Design the plate that backs one side wall of a robot's 2 mm steel body, where two wheels are mounted. Datum: midway between the axles, at axle height, on the wall's inner face.

- Bearing housings at x ±181: a 55.97 mm spigot reaches 6 mm past the wall, and six M6 screws on a 74 mm circle, the first towards +x, reach 9 mm past it.
- Wall holes for M6 at (±60, -22).
- Two gearbox arms push on M6 screws at (±24, -22), with 221 N each.
- A motor driver has M4 screws at x ±70, y 5 and 85.

Each wheel can load its housing with 82 N·m of bending. Room: x ±235, down to y -43, and 14 mm inwards from the wall. It sits in a dry box. We build 200 a year.

A 2 mm wall can hold neither threads nor a wheel's bending, so this plate does both. The 82 N·m pulls on the worst housing screw with about 4 × 82,000 / (6 × 74) = 740 N. In 10 mm of aluminium 6061-T6, the 9 mm of engaged M6 thread carries that easily.

It is milled in one piece, 456 mm long. Both 56 mm bores can then be cut in one clamping, which fixes the distance between the axles. A 0.5 mm lead-in helps the spigots enter. The gearbox arms' forces return into the same plate and don't bend the sheet.

The lower edge lies at -40, 3 mm above the floor. Most of the plate stops at y 47, 15 mm above the housings' upper screws. Only the middle rises to 100, to reach the driver's upper screws. All threads are tapped through, and the outline's corners have 10 mm radii, so a cutter can follow the two inner ones.

CAD program (OpenSCAD, mm):

```openscad
// Drive plate. Backs two bearing housings, anchors both torque arms and carries their driver

$fn = 96;
eps = 0.01;

// Points spaced evenly on a circle of that diameter.
function ring(count, circle, first = 0) =
    [for (k = [0 : count - 1])
        let (a = first + 360 * k / count)
        circle / 2 * [cos(a), sin(a)]];

function grid(xs, ys) = [for (x = xs, y = ys) [x, y]];

function both(size, middle = 0) = [middle - size, middle + size];

function shifted(points, by) = [for (p = points) p + by];

wheelbase = 362;
axles_x = both(wheelbase / 2);
spigot_d = 56;
housing_bolts = ring(6, 74);

// drive plate
plate_t = 10;
plate_half = 228;
low = -40;
high = 47;
ear = 85;
top = 100;
corner_r = 10;

plate_screws = grid(both(60), [-22]);
torque_eye = [157, -22];
bushes = grid(both(wheelbase / 2 - torque_eye[0]), [torque_eye[1]]);
driver_y = 45;
driver_screws = grid(both(70), both(40));

shape = [
    [-plate_half, low],
    [plate_half, low],
    [plate_half, high],
    [ear + 25, high],
    [ear, top],
    [-ear, top],
    [-ear - 25, high],
    [-plate_half, high]
];

// Holes through the plate.
module drill(places, d) {
    for (p = places)
        translate([p[0], p[1], -plate_t - eps])
            cylinder(d = d, h = plate_t + 2 * eps);
}

// A bore with a lead-in chamfer.
module seat(places, d, lead = 0.5) {
    drill(places, d);
    for (p = places)
        translate([p[0], p[1], -lead])
            cylinder(r1 = d / 2, r2 = d / 2 + lead + eps, h = lead + eps);
}

// Rounds the outer corners, then the inner ones.
module rounded(r) {
    offset(r = -r) offset(delta = r)
        offset(r = r) offset(delta = -r)
            children();
}

difference() {
    translate([0, 0, -plate_t])
        linear_extrude(plate_t)
            rounded(corner_r)
                polygon(shape);

    for (axle = grid(axles_x, [0])) {
        seat([axle], spigot_d);
        drill(shifted(housing_bolts, axle), 6);
    }
    drill(concat(plate_screws, bushes), 6);
    drill(shifted(driver_screws, [0, driver_y]), 4);
}
```
